Hire customers and crane crews must be able to read what they have in front of them, so every generator container carries a data plate on one end door. You design the blank that takes the lettering.

It lies flat on the painted steel skin of the right-hand door, and is blind-riveted there over sealant. Measured from the container's middle and from the ground, the free field runs from 620 to 1,055 mm across and from 185 to 500 mm up; a fixing hole, a hinge and a louvre surround it. The door's face is 55 mm behind the container's end plane, which nothing may pass.

The plate carries no load. It has to stay legible for the container's whole life, through rain, sun, road dirt and pressure washing, and people brush past it when they open the door. We build 120 sets a year, with one plate each.

Legible for life outdoors decides the material. On stainless steel 304 the plate needs no paint, so washing and scratches have no coating to strip from under the lettering.

The blank is 185 mm wide, 200 mm high and 1 mm thick, and fits the free field of 435 x 315 mm with room on every side. At 185 x 200 x 1 mm it weighs about 0.3 kg, and it stands only 1 mm off the door, or about 3 mm with its rivet heads, far inside the 55 mm allowed.

The corners are rounded to 4 mm, so that they don't catch a sleeve or a hand as the door is opened.

It is cut by laser from flat sheet and needs no folding. With 120 a year, a blanking tool would not earn its cost.

Without holes for its rivets the blank couldn't be fixed to the door. It has four of 5 mm, one at each corner and 10 mm in from both edges, for stainless blind rivets of 4.8 mm. The laser cuts them with the outline, and the lettering has to stay clear of the rivet heads. The door is drilled through them when the plate is fitted. Behind its skin of 2 mm the rivets meet the door's rails, with a wall of 3 mm, so with the plate they have to grip 6 mm.

The part in CadQuery (millimetres):

```python
"""Data plate."""

import cadquery as cq

DATA_PLATE = (930, 335, 185, 200)
RIVET_HOLE, RIVET_IN = 5, 10  # for blind rivets of 4.8; distance from both edges

u, v, wide, high = DATA_PLATE
start = -1
end = 0

result = (
    cq.Workplane("XZ", origin=(0, end, 0))
    .center(u, v)
    .rect(wide, high)
    .extrude(end - start)
    .edges("|Y")
    .fillet(4)
    .faces("<Y")
    .workplane(centerOption="CenterOfBoundBox")
    .rect(wide - 2 * RIVET_IN, high - 2 * RIVET_IN, forConstruction=True)
    .vertices()
    .hole(RIVET_HOLE)
)
```
